A cargo box slides on rails under a drone's deck, and a bought index plunger drops a pin in front of a tooth on the box. This part holds the plunger on the deck, which is too thin for its thread.

- The deck is 1.5 mm sheet, drilled to suit.
- The plunger has an M10 x 1 body with 17 mm of thread under a 13 mm hexagon. Its 5 mm pin stands out 5 mm beyond the thread.
- The tooth is 10 mm wide, and its top passes 1 mm under the deck. The pin should overlap it by 3 mm or more, and the threaded body must not stick out below the deck.
- Room from the plunger's axis: 28 mm inboard, 18 outboard, 15 fore and aft.
- One pin may have to hold the box alone: 343 N, fore and aft.
- 160 a year, outdoors.

Height decides how this works. With a 16 mm block on the 1.5 mm deck, the plunger's 17 mm of thread ends 0.5 mm inside the deck's underside. The pin then reaches 4.5 mm below it and overlaps the tooth by 3.5.

The block is 32 x 16 mm in plan, in 6061. M10 x 1 runs right through the middle and leaves 3 mm of wall at the sides. Two M3 threads, 8 mm deep and 24 mm apart, take screws from under the deck, 5.5 mm clear of the big thread. Their button heads stand 1.65 mm below the deck, more than the tooth's gap, but the tooth runs between them with 4 mm to spare on each side.

The 343 N acts about 4 mm below the deck's top and tries to tip the block. Over the 8 mm from its screws to its edge that pulls about 180 N on the two screws together, which is little for M3.

The upright corners are rounded to 5 mm, so one mill runs round the outline. All threads are cut from below in the same set-up, and the second only faces the top.

The model, in CadQuery:

```python
"""Plunger block."""

import cadquery as cq

PITCH = {3: 0.5, 4: 0.7, 5: 0.8, 6: 1, 10: 1}
PILOT = 2  # a tap's hole runs this far past its thread
BLOCK_SIZE = (32, 16, 16)
BLOCK_PITCH = 24
BLOCK_THREAD = 8
INDEX_PLUNGER_D = 10  # body's thread
SIDES = (1, -1)


def tapped(body, points, d, depth):
    """Blind tapped holes with their pilots."""
    return (
        body.pushPoints(points)
        .circle(d / 2)
        .cutBlind(depth)
        .pushPoints(points)
        .circle((d - PITCH[d]) / 2)
        .cutBlind(depth + PILOT)
    )


block = (
    cq.Workplane("XY")
    .box(*BLOCK_SIZE, centered=(True, True, False))
    .edges("|Z")
    .fillet(5)
    .copyWorkplane(cq.Workplane("XY"))
    .circle(INDEX_PLUNGER_D / 2)
    .cutBlind(BLOCK_SIZE[2])  # M10 x 1
)
block = tapped(block, [(s * BLOCK_PITCH / 2, 0) for s in SIDES], 3, BLOCK_THREAD)

result = block
```
